A truck's sheet-steel body skin is screwed to its rear wall, but its curved front also has to be held down to the frame's deck. Design the small piece that links skin and deck at two places.

1. The skin is 3 mm mild steel, and its inner face curves at a radius of 757 mm.
2. The deck's top is flat. An M5 thread in it lies 15 mm behind the skin's inner face.
3. The screw is a flanged button head, 11.8 mm across.
4. Skin and frame are both welded, so allow at least 1 mm of misplacement in any direction along the deck.
5. A cable lies on the deck from 20 mm behind the thread.
6. Load: the skin's front end and the knocks of handling. Dry indoor use.
7. 600 a year.

A flat tab that lies on the deck and is welded to the skin needs no bend. It is laser-cut from 3 mm DC01, the skin's own thickness, so the two weld evenly.

The front edge is cut to the 757 mm radius and meets the skin without a gap along its whole 24 mm width. The hole is 8 mm for an M5 screw, which gives 1.5 mm of shift in any direction. The 11.8 mm flange still covers it by 1.9 mm all round when centred.

Behind the hole the tab runs on for 12 mm. That supports the screw's flange and stays 8 mm short of the cable. The two free corners are rounded to 5 mm.

The part in build123d (millimetres):

```python
"""Shell tab. Welded inside the bow; its hole is the origin."""

from build123d import *

NOSE_R = 760
SHELL_T = 3
TAB_W = 24
TAB_INSET = 18
TAB_HOLE = 8


def outline(*corners):
    """A polygon through (x, y) or (x, y, corner radius), facing +z."""
    area = sum(a[0] * b[1] - a[1] * b[0] for a, b in zip(corners, corners[1:] + corners[:1]))
    face = Face(Wire.make_polygon([c[:2] for c in corners[:: 1 if area > 0 else -1]]))
    for x, y, *r in corners:
        if r and r[0]:
            face = face.fillet_2d(r[0], [face.vertices().sort_by_distance((x, y, 0))[0]])
    return face


def window(x0, x1, y0, y1, r=0):
    return outline((x0, y0, r), (x1, y0, r), (x1, y1, r), (x0, y1, r))


def drill(points, d, top=0, depth=None):
    with Locations(*[(x, y, top) for x, y in points]):
        Hole(d / 2, depth)


with BuildPart() as tab:
    with BuildSketch():
        add(window(-2 * TAB_INSET, TAB_W / 2, -TAB_W / 2, TAB_W / 2, 5))
        with Locations((NOSE_R - TAB_INSET, 0)):
            Circle(NOSE_R - SHELL_T, mode=Mode.INTERSECT)
    extrude(amount=SHELL_T)
    drill([(0, 0)], TAB_HOLE)

result = tab.part
```
